Thin insulated wire leaves a pair of feed rollers at up to 0.9 m/s and has to find its way into a guide tube of 2.5 mm outside and 1.7 mm bore; this part catches the wire's tip and carries the tube. Its mouth stands 21 mm after the rollers' nip, where the 35 mm rollers end 3.5 mm before it, and from the mouth the tube begins at 12 mm and is glued in with 0.1 mm of play on diameter. A stem that holds the assembly meets it from the side 20 mm from the mouth, with a round collar of 8 mm whose flat end lies 4.7 mm from the wire's axis and is brazed on before the hardened tube goes in; each machine has one for this tube size, so 400 are made a year.

Everything but the stem's seat is round about the wire, so I turn it from 304 stainless bar and drill it from both ends. The steel can be brazed and needs no coating in the bore where the wire runs.

The tip may wander in the 21 mm after the nip, so the mouth is a 90° funnel 8 mm wide. It narrows to 1.7 mm, the same as the tube's bore, so the glue's play leaves a step of 0.05 mm at most where the tube starts.

From the other end a 2.6 mm hole, 19 mm deep, takes the tube. It stops at the 1.7 mm bore, which sets the tube's position, and its length gives the glue 2.5 × π × 19 = 149 mm².

The outside is 11 mm, which leaves a rim around the funnel. A flat-bottomed seat, 8.1 mm wide and 0.8 mm deep, centres the stem's collar for brazing and leaves 3.4 mm of steel over the tube's hole. The last 9 mm taper to 8 mm.

The part in CadQuery (millimetres):

```python
"""Tube sleeve 2.5. A funnel that leads the wire into the tube of that diameter; its z runs with the wire.
z = 0 is the stem's axis, so the mouth lies at z = -20; the stem comes from +x."""

import cadquery as cq

BOND = 0.1  # play for glue or solder
EDGE = 0.5  # chamfer on the outer edge at the funnel's end
TUBE_X = (-8, 86)
TUBES = {2.5: (1.7, 11), 3.5: (2.7, 11), 5: (4.2, 11), 6: (5.2, 11), 8: (7.2, 14)}
SLEEVE_X, SLEEVE_RIM, SLEEVE_NOSE = (-20, 11), 1.5, 9
STEM_COLLAR = 8
STEM_START = 4.7

diameter = 2.5

bore, outside = TUBES[diameter]
sleeve = (
    cq.Workplane("XZ")
    .polyline([
        (0, SLEEVE_X[0]),
        (outside / 2 - EDGE, SLEEVE_X[0]),
        (outside / 2, SLEEVE_X[0] + EDGE),
        (outside / 2, SLEEVE_X[1] - SLEEVE_NOSE),
        (outside / 2 - SLEEVE_RIM, SLEEVE_X[1]),
        (0, SLEEVE_X[1]),
    ])
    .close()
    .revolve(360, (0, 0), (0, 1))
    .faces(">Z").workplane()
    .hole(diameter + BOND, SLEEVE_X[1] - TUBE_X[0])
    .faces("<Z").workplane()
    .cskHole(bore, outside - 2 * SLEEVE_RIM, 90)
)

stem_seat = (
    cq.Workplane("YZ", origin=(STEM_START, 0, 0))
    .circle((STEM_COLLAR + BOND) / 2)
    .extrude(outside / 2)
)

result = sleeve.cut(stem_seat)
```
